- Hinges the front left arm of a quadcopter to its side. 5,000 a year.
- Datum: the vertical hinge axis, at the arm's underside; mm.
- Arm: 23 deep and 13.5 wide at the hinge. A tail for the lock screw, 7 wide and 4 deep, level with the arm's top, reaches 10.5 behind the axis. In use the arm points 41.5° ahead of abeam; it folds 120° aft.
- Hinge screws, from above and below: shoulders 4 across and 3 long, heads 6 across.
- Lock screw, from above, 7 behind the axis in the arm: 3 mm shank, 6 mm collar. Two turns lift it by 1. It must hold the open arm by form and let it swing when lifted.
- Side plate: closes aft by 5.3° and leans in by 6°. Its cable window, 7 x 8.6 clear, is centred 10.8 inboard, 0.5 ahead and 15.1 up.
- From that centre (aft, up), screws of 2.2 at (-7.8, -7.6), (9.5, -7.6), (-7.8, 0.4); locating holes of 2.4 at (-5.3, 9.8), (6.7, -17.2).
- A hard landing puts 88 N sideways on each hinge screw.

The arm needs a bearing above and below and free room for its wires between them, so the bracket is a fork: two lugs, tied by a wall at the front and one at the rear. The walls stand 18 mm apart and leave the cable window open. The rear one stops 6 mm inboard of the axis, where the folded arm just passes it.

The lugs have 4.2 mm bores. The upper one bears over 2.5 mm: 88 N on 4 x 2.5 mm is 9 MPa, easy for PA6-GF30.

A curved slot, 3.2 mm wide, guides the lock screw, and its ends stop the arm. A rim 0.8 mm high surrounds it, and at the open end this forms a 6.1 mm pocket for the collar. A lift of 1 mm clears it.

Two pegs locate the bracket on the plate while the screws go in. The plate leans two ways, so the three pilot holes are drilled square to it after moulding.

The model, in build123d:

```python
"""Front left bracket."""

import functools
import math
from build123d import *

DRAFT = 1.0
LEAST_DRAFT = 0.6
PILOT = 1.75
BOSS = 4.4
SIDE_X, TAPER, LEAN = 35.7, 5.3, 6.0
ARM_Z = 42
ARM_DEPTH = 23
ARM_SWEEP = 41.5
PIVOT = {"front": (45, -48.5), "rear": (39, 47)}
FOLD = {"front": 120, "rear": 48}
LOCK_RADIUS = 7
BRACKET_PLAN = {"front": [(-18, -11.2), (3.1, -10.4), (4.2, -1.6), (7.4, 2.6), (2.6, 8.8), (-6, 11), (-18, 11.5)],
                "rear": [(-18, -11.2), (2.8, -10.6), (8.6, -4.4), (0, 8), (-6, 9.4), (-18, 9.8)]}
BRACKET_INSIDE = {"front": (-9, 9.2, -6), "rear": (-9, 7.6, -7.5)}  # front wall, rear wall and its end
BRACKET_SCREWS = {"front": [(-56.5, 49.8), (-39.2, 49.8), (-56.5, 57.8)], "rear": [(39.6, 49.8), (54.5, 49.8), (54.5, 57.8)]}
BRACKET_PEGS, BRACKET_PEG = {"front": [(-54, 67.2), (-42, 40.2)], "rear": [(53, 67.2), (41, 40.2)]}, (2.25, 1.3)
BRACKET_BOTTOM, BRACKET_TOP, BRACKET_RECESS, LUG_GAP = -3.8, 26.5, 0.8, 0.2
PIVOT_HOLE, PIVOT_SHOULDER, PIVOT_HEAD = 4.2, (4, 3), (6, 1.7)
LOCK_SLOT, LOCK_RIM, LOCK_POCKET, BRACKET_PILOT_DEPTH = 3.2, 1.3, 6.1, 6.5


def outline(points, radius=0.0):
    """A flat polygon, its corners rounded."""
    points = list(points)
    if sum(a[0] * b[1] - b[0] * a[1] for a, b in zip(points, points[1:] + points[:1])) < 0:
        points.reverse()
    with BuildSketch() as sketch:
        Polygon(*points, align=None)
        if radius:
            fillet(sketch.vertices(), radius)
    return sketch.sketch


def oblong(x0, x1, y0, y1, radius=0.0):
    return outline([(x0, y0), (x1, y0), (x1, y1), (x0, y1)], radius)


def peg(at, way, d, length, draft=0.0):
    """A round pin or boss that starts at a point and narrows by its draft."""
    plane = Plane(at, z_dir=way)
    if not draft:
        return Solid.make_cylinder(d / 2, length, plane)
    return Solid.make_cone(d / 2, d / 2 - rise(length, draft), length, plane)


def rise(run, degrees):
    return run * math.tan(math.radians(degrees))


def level(z):
    return Plane.XY.offset(z)


def across(y):
    """The x-z plane at y; it extrudes toward -y."""
    return Plane.XZ.offset(-y)


def turned(points, degrees):
    c, s = math.cos(math.radians(degrees)), math.sin(math.radians(degrees))
    return [(x * c - y * s, x * s + y * c) for x, y in points]


def side(hand, depth=0.0):
    """The plane of the left (1) or right (-1) side at a depth. x runs aft, y up, and z toward the craft's left."""
    taper, lean = math.tan(math.radians(TAPER)), math.tan(math.radians(LEAN))
    return Plane((hand * SIDE_X, 0, 0), x_dir=(-hand * taper, 1, 0), z_dir=(1, hand * taper, hand * lean)).offset(-hand * depth)


def outward(hand):
    return side(hand).z_dir * hand


def on_side(hand, place, depth):
    return side(hand, depth).from_local_coords(place)


def beyond_side(hand, depth):
    """All that lies outside the side at a depth."""
    return Solid.extrude((side(hand, depth) * oblong(-150, 150, -50, 150)).face(), outward(hand) * 60)


def tail_angle(end):
    """The direction from the pivot to the lock screw, with the left arm open."""
    return 180 + (ARM_SWEEP if end == "rear" else -ARM_SWEEP)


def pivot_place(end):
    return Pos(*PIVOT[end], ARM_Z)


def bracket_fork():
    """The room between a bracket's lugs."""
    jaws = [(x, z + way * (LUG_GAP + rise(x, LEAST_DRAFT))) for x, z, way in ((-19, 0, -1), (12, 0, -1), (12, ARM_DEPTH, 1), (-19, ARM_DEPTH, 1))]
    return Solid.extrude((across(15) * outline(jaws)).face(), (0, -30, 0))


def bracket_seats(end):
    """Where the screws enter a left bracket, about its pivot."""
    return [on_side(1, place, 0) - pivot_place(end).position for place in BRACKET_SCREWS[end]]


@functools.cache
def moulded_bracket(end):
    """A left hinge bracket, about its pivot."""
    here, (front, rear, reach), plan = pivot_place(end).inverse(), BRACKET_INSIDE[end], BRACKET_PLAN[end]
    with BuildPart() as part:
        extrude(level(BRACKET_BOTTOM) * outline(plan, 1), BRACKET_TOP - BRACKET_BOTTOM)
        # The fork: all between the lugs but a wall at the front and one at the rear. The front one is notched near the top, where the arm's tail swings through.
        walls = [Solid.extrude((level(-2) * outline([(-20, -16), (-2.4, -16), (-2.4, front - 0.2), (-20, front)])).face(), (0, 0, 28))
                 - Solid.extrude((across(0) * outline([(-6.4, 18.6), (0, 18.4), (0, 27), (-6.4, 27)])).face(), (0, -17, 0)),
                 Solid.extrude((level(-2) * outline([(-20, 16), (reach, 16), (reach, rear + 0.2), (-20, rear)])).face(), (0, 0, 28))]
        add(bracket_fork() - walls[0] - walls[1], mode=Mode.SUBTRACT)
        for seat in bracket_seats(end):
            add(peg(seat + Vector(-2, 0.2, 0.2), (1, 0, 0), BOSS + 0.5, 7.3, DRAFT))
        # Sunken top with a rim.
        floor = BRACKET_TOP - BRACKET_RECESS
        top = Solid.extrude(Face((level(BRACKET_TOP) * outline(plan, 1.3)).face().outer_wire().offset_2d(-0.9)), (0, 0, -BRACKET_RECESS))
        add(top & here * beyond_side(1, -0.9), mode=Mode.SUBTRACT)
        # The slot of the lock screw has a rim too. At the open end the screw's collar goes down into a pocket in it, and locks the arm.
        track = Edge.make_circle(LOCK_RADIUS, start_angle=tail_angle(end) + 0.8, end_angle=tail_angle(end) + FOLD[end] - 0.8)
        pocket = turned([(LOCK_RADIUS, 0)], tail_angle(end))[0]
        with BuildSketch(level(floor)):
            SlotArc(track, LOCK_SLOT + 2 * LOCK_RIM)
            with Locations(pocket):
                Circle(LOCK_POCKET / 2 + 0.82)
        extrude(amount=BRACKET_RECESS)
        add(peg((*pocket, floor), (0, 0, 1), LOCK_POCKET, 1, -DRAFT), mode=Mode.SUBTRACT)
        with BuildSketch(level(ARM_DEPTH - 1)):
            SlotArc(track, LOCK_SLOT)
        extrude(amount=6, mode=Mode.SUBTRACT)
        # Bearings of the two shoulder screws.
        add(peg((0, 0, BRACKET_BOTTOM), (0, 0, 1), PIVOT_HOLE, 32), mode=Mode.SUBTRACT)
        add(peg((0, 0, LUG_GAP - PIVOT_SHOULDER[1]), (0, 0, -1), PIVOT_HEAD[0] + 0.4, 2), mode=Mode.SUBTRACT)
        add(here * beyond_side(1, 0), mode=Mode.INTERSECT)
        for place in BRACKET_PEGS[end]:
            add(here * peg(on_side(1, place, 0), -outward(1), *BRACKET_PEG, 10))
    return part.part


end = "front"

with BuildPart() as part:
    add(moulded_bracket(end))
    add([peg(seat, outward(1), PILOT, BRACKET_PILOT_DEPTH) for seat in bracket_seats(end)], mode=Mode.SUBTRACT)

result = part.part
```
